- End face of a robot arm, to which grippers and other tools are bolted.
- Datum: the tool face; depths count into the arm.
- Tools: six M4 on a 49 mm circle, the first at 30°, a 20 mm pilot, and a 3 mm dowel at 0°, 16 mm from the axis.
- The arm ends in a ring with a 58 mm H7 bore. Its shoulder, 52 to 58 mm across, lies 13 mm deep. Solid metal to thread into begins 22.5 mm deep.
- Two push buttons and a socket enter through the ring at 90°, 180° and 270°. Their 8 mm bodies are centred 10 mm deep and reach in to a radius of 22.7 mm; wires leave their ends.
- A circuit board, 51 mm across, lies 21 mm deep. Its edge has four notches, 4 mm wide, for M3 screws 23.5 mm from the axis at 60°, 120°, 240° and 300°.
- Load: 5 kg, and 23 N·m at peak.
- Milk splashes, IP54. The flange must come off for access to the board.
- 1,000 a year.

The flange must pass 23 N·m into a ring whose inside is full of buttons and wires. I turn it from 6061 and mill the rest.

A 5 mm plate carries the tool. Behind it a rim, 9.5 mm thick, stands on the ring's shoulder. Two crossing slots, 16 mm wide, open the rim for buttons, socket and wires and leave four legs.

Four M3 screws go down through the legs, with heads sunk below the face so that tools lie flat. Their holes open into the arm, so the heads go in on sealant to keep milk out. At 3 kN each and a friction of 0.15 they hold 12,000 × 0.15 × 0.0272 = 49 N·m. Four 2 mm cross pins key the joint against shocks; their holes go right through, so the pins can be driven out. The pins are tight in ring and flange, so the two are drilled together and stay a pair.

The outside is 57.96 mm, h7, with an O-ring groove 1.3 mm wide above the slots. Two of the six M4 threads fall over a slot and break through, so they need a set screw as a plug. A tool's screw that takes the plug's place may reach 5 mm deep at most: the buttons begin at 6 mm. The pilot is 2.5 mm deep.

The part in build123d (millimetres):

```python
"""Tool flange. The tool face lies at z = 32, and z points out of the arm: a depth d in the brief is z = 32 - d."""

import math
from functools import cache
from build123d import *

TOOL_LENGTH = 32  # z of the tool face
LEAD = 0.4  # lead-in chamfer
FIT = 0.02  # comes off the radius of a pilot
PIN_TIGHT = 0.02  # comes off the diameter of a pressed pin's hole
PITCH = {2: 0.4, 2.5: 0.45, 3: 0.5, 4: 0.7, 5: 0.8}
CLEAR = {2: 2.2, 2.5: 2.8, 3: 3.4, 4: 4.5}
CAP_HEAD = {2.5: 4.5, 3: 5.5, 4: 7}  # ISO 4762
POSTS = (45, 135, 225, 315)
PORT_Z = 22
FLANGE_R, FLANGE_Z, FLANGE_T, FLANGE_SLOT, FLANGE_HOLLOW = 29, 19, 5, 16, 19.5
FLANGE_BOLT_R, FLANGE_PILOT, FLANGE_PIN_X = 24.5, 10, 16
FLANGE_SCREW_R = 23.5
FLANGE_SCREW_SUNK = 7.7
RING_PIN = (2, 6)
FLANGE_GROOVE = (FLANGE_R - 0.8, 28.5, 1.3)  # radius, z and width of the O-ring's groove


def polar(r, angle):
    return r * math.cos(math.radians(angle)), r * math.sin(math.radians(angle))


def circle_of(r, count, first=0.5):
    return [polar(r, 360 / count * (k + first)) for k in range(count)]


def chamfered(corners):
    """Corners (r, z) or (r, z, chamfer) as plain points."""
    points = []
    for k, (r, z, *size) in enumerate(corners):
        if not size:
            points.append((r, z))
            continue
        for other in (corners[k - 1], corners[(k + 1) % len(corners)]):
            share = size[0] / math.dist((r, z), other[:2])
            points.append((r + (other[0] - r) * share, z + (other[1] - z) * share))
    return points


def section(corners, place=Location()):
    """Half the section of a round piece, to be revolved about the z of place."""
    with BuildSketch() as sketch:
        Polygon(*chamfered(corners), align=None)
    return place * Plane.XZ.location * sketch.sketch


def ring(inner, outer, z, height, place=Location()):
    return section([(inner, z), (outer, z), (outer, z + height), (inner, z + height)], place)


def rod(d, depth):
    """What a drill takes out below a face: depth at full size, then its point."""
    with BuildPart() as p:
        revolve(section([(0, 0), (d / 2, 0), (d / 2, -depth), (0, -depth - 0.18 * d)]), Axis.Z)
    return p.part


@cache
def tapped(d, depth):
    """A blind thread, with the tap drill's hole under it."""
    core, drilled = (d - PITCH[d]) / 2, depth + 2 * PITCH[d]
    with BuildPart() as p:
        revolve(section([(0, 0), (d / 2, 0), (d / 2, -depth), (core, -depth), (core, -drilled), (0, -drilled - 0.36 * core)]), Axis.Z)
    return p.part


def on_face(points, z, down=False):
    """Places on a face square to z; down if the face looks toward -z."""
    return [Pos(x, y, z) * Rot(180 * down, 0, 0) for x, y in points]


def on_rim(r, angles, z=0):
    """Places on a cylinder, each with its z pointing outward."""
    return [Rot(0, 0, a) * Pos(r, 0, z) * Rot(0, 90, 0) for a in angles]


def holes(tool, places):
    add([place * tool for place in places], mode=Mode.SUBTRACT)


FLANGE_SCREWS = [polar(FLANGE_SCREW_R, a) for a in (60, 120, 240, 300)]


def tool_flange_corners():
    return [(0, TOOL_LENGTH - FLANGE_T), (FLANGE_HOLLOW, TOOL_LENGTH - FLANGE_T), (FLANGE_HOLLOW, FLANGE_Z), (FLANGE_R - FIT, FLANGE_Z, 0.6),
            (FLANGE_R - FIT, TOOL_LENGTH, LEAD), (FLANGE_PILOT, TOOL_LENGTH, LEAD), (FLANGE_PILOT, TOOL_LENGTH - 2.5), (0, TOOL_LENGTH - 2.5)]


with BuildPart() as p:
    revolve(section(tool_flange_corners()), Axis.Z)
    revolve(ring(FLANGE_GROOVE[0], FLANGE_R, *FLANGE_GROOVE[1:]), Axis.Z, mode=Mode.SUBTRACT)
    with BuildSketch(Plane.XY.offset(FLANGE_Z)):  # ways for the buttons and the socket
        Rectangle(3 * FLANGE_R, FLANGE_SLOT)
        Rectangle(FLANGE_SLOT, 3 * FLANGE_R)
    extrude(amount=TOOL_LENGTH - FLANGE_T - FLANGE_Z, mode=Mode.SUBTRACT)
    holes(tapped(4, 8), on_face(circle_of(FLANGE_BOLT_R, 6), TOOL_LENGTH))
    holes(rod(3 - PIN_TIGHT, FLANGE_T + 1), on_face([(FLANGE_PIN_X, 0)], TOOL_LENGTH))
    holes(rod(RING_PIN[0] - PIN_TIGHT, FLANGE_R - FLANGE_HOLLOW + 1), on_rim(FLANGE_R, POSTS, PORT_Z))  # right through, so that the pins can be driven out
    with Locations(*on_face(FLANGE_SCREWS, TOOL_LENGTH)):
        CounterBoreHole(CLEAR[3] / 2, CAP_HEAD[3] / 2 + 0.25, FLANGE_SCREW_SUNK)

result = p.part
```
